Inside a fanless 48 V battery module, this conductor carries 50 A, and 100 A for five minutes, from the black power sockets on the front panel to the control board. Taking the M6 bolt axis on the sockets' copper bridge as datum, at the bridge's level upper face, the board's terminal has its M6 bolt 66 mm to the right and 63.5 mm up, and its upright clamping face, 18 mm wide and 20 high, looks forward from 39.9 mm behind the datum. A plug pushed home with 100 N flexes the panel towards the board, whose soldered pins should feel little of it; a metal heat sink begins 87 mm to the right of the datum, and the yearly need is 4,000.

Copper of 25 x 2 mm carries 100 A at 2 A/mm² between the joints. Over a path of about 170 mm that is some 0.06 milliohm, or 0.6 W.

A straight strut would pass the panel's push directly to the solder pins. Instead, the bar runs right, then back, then up, and the upright bends flatwise over some 50 mm below the terminal. The turn to the rear is cut into the flat blank, so one fold is enough. The right edge stays 8.5 mm short of the heat sink.

The hole at the bridge is 6.6 mm and fixes the bar. The one at the terminal is 8 mm, which lets an M6 bolt sit 1 mm off in height or sideways without straining the board.

Laser cutting and folding need no special die at 4,000 a year. The bar is tinned for its two contact faces and epoxy-coated between them, because it passes a metal heat sink.

The part in FreeCAD (millimetres):

```python
"""Negative bar. From a bridge's tongue at the origin it runs to the right and rises to the BMS; its long legs give as the panel flexes."""

import FreeCAD as App
import Part
from FreeCAD import Vector
import math

CLEARANCE = {4: 4.5, 5: 5.5, 6: 6.6, 8: 9}
SOCKET_Z = 37
MINUS_X = -46
TAIL_T = 7
BOARD_T = 1.6
BULKHEAD_Y = 108
BAR_W, BAR_T, BAR_R, BAR_CORNER_R = 25, 2, 2, 2
TONGUE_Y = 44.5
LUG_HOLE = 8  # over a board terminal's M6 bolt, for errors of height and side
BRIDGE_Z = SOCKET_Z + TAIL_T / 2
BMS_STANDOFF_L = 10
BMS_Y = BULKHEAD_Y - BMS_STANDOFF_L - BOARD_T  # the face that carries the parts
TERMINAL_SPOTS = ((20, 106), (127, 138), (-80, 138))  # x and z: to the black sockets, to the stack's minus, to plus behind the fuse
TERMINAL_H = 12
TERMINAL_Y = BMS_Y - TERMINAL_H


def bent_section(x, start, level, face, top, thickness, radius):
    """The section of a sheet that runs back from y = start at this level and folds up to the top, with its middle at y = face."""
    inner, outer = face - thickness / 2, face + thickness / 2
    bend_y, bend_z = inner - radius, level + thickness + radius
    outside = radius + thickness

    def on_bend(r, angle):
        a = math.radians(angle)
        return Vector(x, bend_y + r * math.cos(a), bend_z + r * math.sin(a))

    def bend(r, first, last):
        return Part.Arc(on_bend(r, first), on_bend(r, -45), on_bend(r, last)).toShape()

    upright = Part.makePolygon([
        on_bend(outside, 0),
        Vector(x, outer, top),
        Vector(x, inner, top),
        on_bend(radius, 0),
    ])
    flat = Part.makePolygon([
        on_bend(radius, -90),
        Vector(x, start, level + thickness),
        Vector(x, start, level),
        on_bend(outside, -90),
    ])
    edges = [bend(outside, -90, 0)] + upright.Edges + [bend(radius, 0, -90)] + flat.Edges
    return Part.Face(Part.Wire(edges))


def terminal_lug(origin, start, level, spot):
    """A bar's end, which runs back from y = start at this level and folds up onto the board terminal at the spot; about the bar's origin."""
    (x, z), face = spot, TERMINAL_Y - BAR_T / 2
    top = z + BAR_W / 2
    section = bent_section(x - BAR_W / 2, start, level, face, top, BAR_T, BAR_R)
    lug = section.extrude(Vector(BAR_W, 0, 0))
    corners = [
        e for e in lug.Edges
        if abs(e.CenterOfMass.z - top) < 1e-4 and abs(abs(e.CenterOfMass.x - x) - BAR_W / 2) < 1e-4
    ]
    lug = lug.makeFillet(BAR_CORNER_R, corners)
    hole = Part.makeCylinder(LUG_HOLE / 2, 2 * BAR_T, Vector(x, face - BAR_T, z), Vector(0, 1, 0))
    return lug.cut(hole).translated(origin * -1)


origin, terminal = Vector(MINUS_X, TONGUE_Y, BRIDGE_Z + BAR_T), TERMINAL_SPOTS[0]
run = terminal[0] - MINUS_X
bar = Part.makeBox(run + BAR_W, BAR_W, BAR_T, Vector(-BAR_W / 2, -BAR_W / 2, 0))
bar = bar.makeFillet(BAR_CORNER_R, [e for e in bar.Edges if abs(e.Length - BAR_T) < 1e-4])
bar = bar.fuse(terminal_lug(origin, TONGUE_Y, origin.z, terminal)).removeSplitter()
bar = bar.cut(Part.makeCylinder(CLEARANCE[6] / 2, 3 * BAR_T, Vector(0, 0, -BAR_T)))

result = bar
Part.show(result)
```
